Between a generator's side guard and its engine, an upright opening leads to the fan belt. Fill it so that a 12 mm test finger stays out while cooling air still passes.

Measure inward from the centre of the guard's rear post, a 4 mm wire, and up from the floor guard. A sheet edge bounds the opening 106.5 mm inward. A ledge of close level wires lies over it, with its underside at 346 mm, or 342 mm at the ribs that carry these wires. Three level 4 mm wires already cross it at heights of 30, 178 and 326 mm, and reach 101 mm inward. The filling is fixed to their engine side.

It should stand a knock from a boot or a spanner, and the engine's shaking. Oil mist and road dirt are normal. Only the near side of each set has this opening, so 300 a year are needed.

Three carrying wires are there already, so the filling can be one thin wire that runs up and down across them. It is 2.5 mm S235 wire, bent from the coil, resistance-welded at the crossings and powder-coated. One piece needs no jig for eight loose rods, and it has only two cut ends.

The eight uprights stand 12 mm apart, from 12 to 96 mm inward. That leaves 9.5 mm between them, 8.8 mm to the post and 9.3 mm to the sheet edge, all under the finger's 12 mm. The bends have a radius of 6 mm, half the pitch. They begin beyond the top and bottom level wires, which therefore meet straight wire.

Bends that began right at those level wires would let a 12 mm finger pass at both ends: they would leave 12.8 mm under the ledge's wires, or 18 mm between two bends, and 23 mm over the floor guard. So the uprights run on, and each bend ends 1.8 mm short of what it faces. At the bottom that is the floor guard. At the top two ribs cross 12.5 and 24.5 mm inward, so the first bend ends under them, at 340 mm, and the other three end under the ledge's wires, at 344 mm.

The widest openings left lie between two round bends and the floor guard or the ledge. The bends' outer radius is 7.25 mm, and their centres lie 24 mm apart and 9 mm from the floor guard or the ledge's wires. A circle of radius r just fits between them when 12² + (9 - r)² = (7.25 + r)², which gives r = 5.3 mm, or an opening of 10.6 mm. Only the first bend at the top lies 4 mm lower, and there the rib 24.5 mm inward bounds the opening to the second bend. The circle that just fits has its centre 29.4 mm inward and 338.5 mm up. That is 12.66 mm from the centres of both bends and 7.41 mm from that of the 4 mm rib, so r = 12.66 - 7.25 = 7.41 - 2 = 5.41 mm. So no more than 10.8 mm stay open at either end.

The three higher bends reach 2 mm above the ribs' underside. The ledge therefore goes on after the side guard, and comes off before it.

The model, in build123d:

```python
"""Guard return, drawn in the generator set's frame: x points to the engine, y inward, z up.
The rear post's centre is at y = -258.5, and the floor guard at z = 690."""

from math import acos, sin, tan
from build123d import *

SHEET = 1.5
RADIATOR_Y = 253
CHEEK_T = 2
GUARD_ROD, GUARD_WIRE, WIRE_PITCH = 4, 2.5, 12  # the guards' carrying wires, and the close ones that are welded across them
WIRE_BEND = WIRE_PITCH / 2
GUARD_Y = RADIATOR_Y + CHEEK_T + SHEET + GUARD_ROD / 2
GUARD_X = -607
RETURN_Y = [WIRE_PITCH * k - GUARD_Y for k in range(1, 9)]  # the near guard turns in towards the block
RETURN_FOOT, RETURN_TOPS = 693, [1029] * 2 + [1033] * 6  # ends of the uprights, close to floor and ledge; the first two stay under the ledge's ribs
ADD = Mode.ADD


def rounded_edges(points, radii, closed):
    """Straights and tangent arcs through the corners."""
    points, count, corners = [Vector(p) for p in points], len(points), []
    for k, (p, r) in enumerate(zip(points, radii)):
        if not r or not closed and k in (0, count - 1):
            corners.append((p, None, p))
            continue
        a, b = (points[k - 1] - p).normalized(), (points[(k + 1) % count] - p).normalized()
        half = acos(a.dot(b)) / 2
        corners.append((p + a * (r / tan(half)), p + (a + b).normalized() * (r / sin(half) - r), p + b * (r / tan(half))))
    edges = []
    for k, (start, middle, end) in enumerate(corners):
        if middle is not None:
            edges.append(Edge.make_three_point_arc(start, middle, end))
        if closed or k < count - 1:
            straight = corners[(k + 1) % count][0] - end
            assert straight.dot(points[(k + 1) % count] - points[k]) > -1e-4, f"no room for the bend after {points[k]}"
            if straight.length > 1e-6:
                edges.append(Edge.make_line(end, end + straight))
    return edges


def bent(points, radius, d, bore=0):
    """Rod or tube through the corners, bent at one centre-line radius or one for each bend."""
    radii = [0, *radius, 0] if isinstance(radius, (list, tuple)) else [radius] * len(points)
    plane = Plane(origin=points[0], z_dir=Vector(points[1]) - Vector(points[0]))
    section = Face(Wire.make_circle(d / 2, plane), [Wire.make_circle(bore / 2, plane)] if bore else [])
    return Solid.sweep(section, Wire(rounded_edges(points, radii, False)))


def pipe(points, radius, d, bore=0, mode=ADD):
    add(bent(points, radius, d, bore), mode=mode)


def guard_return_route():
    return [(GUARD_X + GUARD_WIRE / 2, y, z) for k, (y, top) in enumerate(zip(RETURN_Y, RETURN_TOPS)) for z in (RETURN_FOOT, top)[::(-1) ** k]], WIRE_BEND


with BuildPart() as part:
    pipe(*guard_return_route(), GUARD_WIRE)

result = part.part
```
